A hand gun is hung up by the two ends of its lever's pin, and each end needs a bearing piece that rests in a notch of the painted sheet-metal holder; that makes 4,000 a year. Measured from the gun's middle plane, the 4 mm stainless pin ends at 16 mm, the turning lever reaches out to 11.9 mm, and the holder's leg, with an 11 mm wide round-bottomed notch, lies between 15.5 and 17 mm. The gun is lifted out and dropped back many times a day, often wet, and a hand leaning on it presses each piece against the notch with 44 N sideways and 10 N down.

The bare pin would have 7 mm of play in the notch and would only just reach into the leg. A sleeve of 10.6 mm fills the notch to within 0.4 mm, or about 0.25 mm once the notch is painted, which still lets the gun drop in easily.

It is turned from acetal bar, which slides well on painted steel when wet and is elastic enough for a press fit. The 3.9 mm bore is 0.1 mm smaller than the pin, so the piece holds without screw or glue, and a short flare to 4.4 mm starts it on the pin.

The bore is blind, 3.7 mm deep in a length of 4.7 mm. Pressed home against the pin's end, the piece finds its own place: its inner face stays 0.4 mm from the lever, and its outer face is flush with the leg's outside, so 1.2 mm of the leg's 1.5 mm bear on it, up to its end chamfer. The closed end also covers the steel.

CAD program (CadQuery, mm):

```python
"""Trunnion. Pressed on each end of the lever's pin.

z = 0 is its inner face, 12.3 mm from the gun's middle plane; z runs outward.
"""

import cadquery as cq

TRUNNION_D = 10.6
TRUNNION_L = 4.7
PIN_D = 4
PIN_GRIP = 3.7


def turned(*profile):
    """A profile of (diameter, z) corners, revolved about z."""
    return (
        cq.Workplane("XZ")
        .polyline([(d / 2, z) for d, z in profile])
        .close()
        .revolve(360, (0, 0, 0), (0, 1, 0))
    )


result = turned(
    (PIN_D + 0.4, 0),
    (TRUNNION_D, 0),
    (TRUNNION_D, TRUNNION_L - 0.3),
    (TRUNNION_D - 0.6, TRUNNION_L),
    (0, TRUNNION_L),
    (0, PIN_GRIP),
    (PIN_D - 0.1, PIN_GRIP),
    (PIN_D - 0.1, 0.25),
)
```
